We need the base on which a table-top card dealer stands. Datum: the turning axis at the top face, x forward. A foot, 51 mm across with a tail reaching 39 mm at 256 degrees, stands there. It has four M4 threads, 8 mm deep, on a 20 mm radius at 21, 131, 201 and 311 degrees, and it is to be held from beneath. A servo case, 40.4 x 20 mm, hangs 2.6 mm below the foot's sole. Its middle lies 10.1 mm from the axis at 256 degrees, with its long side along that line.

Everything above weighs about 1.1 kg. The base must not creep on a bare table when the head turns with 0.05 N m, drag of its leads included. Turning hardware reaches 105 mm from the axis and must stay inside the base's edge. Stay within 320 mm across and 1 kg. It is in view on a video stream and should look natural, not technical. Two a year, for dry rooms.

The turning hardware decides the size: the slab must stand out beyond its 105 mm. A solid ash slab 18 mm thick and about 138 mm in radius weighs 0.74 kg. With friction 0.3, the whole 1.85 kg then slips at 2/3 x 0.3 x 18.1 N x 0.138 m = 0.50 N m, ten times the 0.05 asked.

The outline is a wavy bark edge, for looks. Its corners and furrows are rounded at 15 mm, so a 12 mm router cutter can follow them, and the top edge has a 2.5 mm bevel.

The servo gets a well of 43.4 x 22 mm, 4.5 mm deep, which leaves 1.9 mm under the case. Four 4.5 mm holes are countersunk from beneath so that the screw heads lie 1 mm inside the sole and cannot scratch the table. An M4 x 25 screw then reaches 8 mm into the foot, the full depth of its thread.

CAD program (FreeCAD, mm):

```python
"""Wood slice. z = 0 is its sole; the brief's datum, on the top face, is at z = 18."""

import math
import FreeCAD as App
import Part
from FreeCAD import Vector

WOOD_T = 18
WOOD_RADII = (140, 138, 138, 136, 137, 135, 136, 138, 139, 138, 136, 137, 135, 136, 134, 136, 137, 135,
              136, 135, 135, 136, 138, 136, 137, 139, 141, 143, 143, 144, 143, 144, 143, 143, 143, 142)  # the bark edge from +x round, routed from a slab
BARK_DIP = 1.6  # furrows between those radii
BARK_R = 15
BARK_BEVEL = 2.5
WELL, WELL_R, WELL_DEPTH = (43.4, 22), 3.5, 4.5  # under the servo
HEAD_SUNK = 1  # the foot's screws stay off the table
SINK_HEAD = {3: (6.72, 1.86), 4: (8.96, 2.48)}
CLEARANCE = {3: 3.4, 4: 4.5}
SERVO_L = 40.4
SERVO_NEAR = 10.1  # from the axis to the nearer end
SERVO_MID = SERVO_NEAR - SERVO_L / 2
FOOT_TURN = 76  # the way that the servo's short end points
FOOT_BOLT_R = 20
FOOT_BOLT_ANGLES = (55, 125, 235, 305)


def polar(radius, angles):
    return [Vector(radius * math.cos(math.radians(a)), radius * math.sin(math.radians(a)), 0) for a in angles]


def rounded_polygon(points, radius):
    """Face of a polygon with every corner rounded."""
    rounds = []
    for before, corner, after in zip(points[-1:] + points[:-1], points, points[1:] + points[:1]):
        u = (before - corner).normalize()
        v = (after - corner).normalize()
        half = u.getAngle(v) / 2
        reach = radius / math.tan(half)
        middle = corner + (u + v).normalize() * (radius / math.sin(half) - radius)
        rounds.append((corner + u * reach, middle, corner + v * reach))
    edges = []
    for arc, following in zip(rounds, rounds[1:] + rounds[:1]):
        edges.append(Part.Arc(*arc).toShape())
        edges.append(Part.makeLine(arc[2], following[0]))
    return Part.Face(Part.Wire(edges))


def sunk_hole(d, depth, position, direction, below=0):
    """Clearance hole with a countersink for ISO 10642, from the position along the direction; the head lies so far below the face."""
    sink_r = SINK_HEAD[d][0] / 2 + below
    hole = Part.makeCylinder(CLEARANCE[d] / 2, depth, position, direction)
    return hole.fuse(Part.makeCone(sink_r, 0, sink_r, position, direction))


WOOD_BOLTS = polar(FOOT_BOLT_R, [a + FOOT_TURN for a in FOOT_BOLT_ANGLES])

step = 360 / len(WOOD_RADII)
corners = []
for k, (radius, following) in enumerate(zip(WOOD_RADII, WOOD_RADII[1:] + WOOD_RADII[:1])):
    corners += polar(radius, [k * step]) + polar((radius + following) / 2 - BARK_DIP, [(k + 0.5) * step])

wood = rounded_polygon(corners, BARK_R).extrude(Vector(0, 0, WOOD_T))
top_edges = [e for e in wood.Edges if e.CenterOfMass.z > WOOD_T - 0.01]
wood = wood.makeChamfer(BARK_BEVEL, top_edges)

for bolt in WOOD_BOLTS:
    wood = wood.cut(sunk_hole(4, WOOD_T, bolt, Vector(0, 0, 1), HEAD_SUNK))

x, y = WELL[0] / 2, WELL[1] / 2
well = rounded_polygon([Vector(-x, -y, 0), Vector(x, -y, 0), Vector(x, y, 0), Vector(-x, y, 0)], WELL_R)
well = well.extrude(Vector(0, 0, WELL_DEPTH))
well.Placement = App.Placement(polar(SERVO_MID, [FOOT_TURN])[0] + Vector(0, 0, WOOD_T - WELL_DEPTH),
                               App.Rotation(Vector(0, 0, 1), FOOT_TURN))
wood = wood.cut(well)

result = wood
Part.show(result)
```
